This is the front half of a small drone's tilting camera head, 50,000 a year. Seen from the tilt axis, with −y forward and z up, the rear half joins it on the plane y 0, with an outline 12.7 mm in half width and 9.2 mm in half height, and sends two 1.4 mm screws forward at x 5.6, z ±3.4, their heads seated at y 6.7. It holds an 8 x 8 x 5.4 mm camera module centred on x −4.3, whose 6.6 mm lens barrel stands 1.1 mm ahead of it and whose lens rises on through a face plate of 19 x 14.8 x 1 mm. The head turns from level to straight down in 4.5 mm bores between cheeks at x ±13.1, with level ground 14.3 mm below the axis; a 0.8 mm lead passes out through the right pivot, and a 2.2 mm spring in the left one pushes the head to the right with 2 N.

What limits this part is the floor. As the head turns down, the lower edge of its face swings through the lowest point. With the face 7.8 mm ahead of the axis and 8.1 mm in half height, that edge sweeps 11.2 mm and clears the ground by 3 mm. So the shell tapers from the joint to a smaller face.

It is moulded in ABS with 1.1 mm walls. The joint lies on the tilt axis, so each half carries half of both 4.4 mm trunnions and their bores, and the mould needs no slide for them. The right bore is open for the lead; the left one is blind and seats the spring. Half of a 6 mm collar on the right takes the spring's push against the cheek.

A 1 mm recess takes the face plate flush. Two ribs, 0.05 mm clear of the module, keep the picture square. The screw bosses run on past the joint to y 5.2 and so locate the rear half.

The part in CadQuery (millimetres):

```python
"""Camera front."""

import math
import cadquery as cq

WALL = 1.5
DRAFT = 1  # the face plate's recess
RIB_DRAFT = 0.6  # ribs and bosses
SMALL_PILOT = 1.1
SMALL_BOSS = 3.2
HEAD = (12.7, 9.2, 2.4, 0.25)  # half width, half height, corner, bulge
FACE, FACE_Y, TAPER_Y = (10.2, 8.1, 3.1, 0.9), -7.8, -1
HEAD_WALL, PLATE_T, PLATE_RIM = 1.1, 1, 0.5
LENS_X = -4.3
LENS_D = 6.6
MODULE_W = 8
TRUNNION_D = 4.4
TRUNNION_BORE = 2.4
TRUNNION_END = 15.2
COLLAR_D, SPRING_SEAT = 6, 12.6  # a spring in the left trunnion presses the head's collar on the right bush, and 2.5 N mm of friction steady it
HEAD_SCREWS, HEAD_SEAT = [(5.6, 3.4), (5.6, -3.4)], 6.7
CHEEK_IN = 13.1
SIDES = (1, -1)


def lean(height, angle=DRAFT):
    return abs(height) * math.tan(math.radians(angle))


def outline(corners, grow, y):
    """A wire at depth y through corners (x, z, radius), moved outward by grow."""
    points, ends = [cq.Vector(*c[:2]) for c in corners], []
    for k, corner in enumerate(corners):
        a = (points[k] - points[k - 1]).normalized()
        b = (points[(k + 1) % len(points)] - points[k]).normalized()
        turn = math.atan2(a.cross(b).z, a.dot(b))
        tip = points[k] + cq.Vector(a.y + b.y, -a.x - b.x) * (grow / (1 + a.dot(b)))
        reach = max(corner[2] + grow, 0.2) * math.tan(turn / 2)
        ends.append((tip - a * reach, tip + b * reach))
    path = cq.Workplane("XZ", origin=(0, y, 0)).moveTo(ends[-1][1].x, ends[-1][1].y)
    for start, end in ends:
        path = path.lineTo(start.x, start.y).tangentArcPoint((end.x, end.y), relative=False)
    return path.wire().val()


def peg(d, x0, x1):
    """A round bar of diameter d along x."""
    return cq.Workplane("YZ", origin=(x0, 0, 0)).circle(d / 2).extrude(x1 - x0)


def cushion(half_w, half_h, corner, bulge):
    """A rounded oblong whose four sides bow outward."""
    x, z = half_w - bulge, half_h - bulge
    side, top = 0.32 * z * z / bulge, 0.32 * x * x / bulge
    return [(half_w + 0.25 * bulge, 0, side), (x, z, corner), (0, half_h + 0.25 * bulge, top), (-x, z, corner),
            (-half_w - 0.25 * bulge, 0, side), (-x, -z, corner), (0, -half_h - 0.25 * bulge, top), (x, -z, corner)]


def head_nose(wall=0.0):
    """The front half's outer form; with a wall, its room."""
    front = FACE_Y + (PLATE_T + wall if wall else 0)
    share = (front - TAPER_Y) / (FACE_Y - TAPER_Y)
    tip = [a + (b - a) * share for a, b in zip(HEAD, FACE)]
    rows = [(HEAD, 0, -wall), (HEAD, TAPER_Y, -wall - lean(TAPER_Y, 1.5)), (tip, front, -wall - lean(TAPER_Y, 1.5))]
    return cq.Workplane(obj=cq.Solid.makeLoft([outline(cushion(*size), grow, y) for size, y, grow in rows], True))


def trunnions(way):
    """Half of each trunnion, and of the collar on the right one."""
    halves = peg(COLLAR_D, HEAD_WALL - HEAD[0], -CHEEK_IN)
    for side in SIDES:
        halves = halves.union(peg(TRUNNION_D, side * (HEAD[0] - HEAD_WALL / 2), side * TRUNNION_END))
    return halves.intersect(cq.Workplane("XY").box(40, 5, 10).translate((0, way * 2.5, 0)))


def trunnion_bores():
    """The camera's lead runs through the right trunnion; the left one is blind, and seats the spring."""
    return peg(TRUNNION_BORE, 2 * HEAD_WALL - HEAD[0], -TRUNNION_END).union(peg(TRUNNION_BORE, SPRING_SEAT, TRUNNION_END))


back = FACE_Y + PLATE_T + HEAD_WALL
half = head_nose().union(trunnions(-1)).cut(head_nose(HEAD_WALL)).cut(trunnion_bores())

recess = cq.Solid.makeLoft([
    outline(cushion(*FACE), -PLATE_RIM - 0.1, FACE_Y),
    outline(cushion(*FACE), -PLATE_RIM - 0.1 - lean(PLATE_T), FACE_Y + PLATE_T),
], True)
half = half.cut(cq.Workplane(obj=recess))

lens = cq.Workplane("XZ", origin=(LENS_X, back, 0)).circle((LENS_D + 0.1) / 2).extrude(back - FACE_Y)
half = half.cut(lens)

for side in SIDES:  # ribs that keep the module square
    rib = (
        cq.Workplane("ZX", origin=(LENS_X, back, side * (MODULE_W / 2 + 0.6)))
        .rect(1.1, 5)
        .extrude(3, taper=RIB_DRAFT)
    )
    half = half.union(rib)

for x, z in HEAD_SCREWS:
    boss = (
        cq.Workplane("ZX", origin=(x, back, z))
        .circle(SMALL_BOSS / 2)
        .extrude(HEAD_SEAT - WALL - back, taper=RIB_DRAFT)
    )
    pilot = cq.Workplane("XZ", origin=(x, HEAD_SEAT, z)).circle(SMALL_PILOT / 2).extrude(5.6)
    half = half.union(boss).cut(pilot)

result = half
```
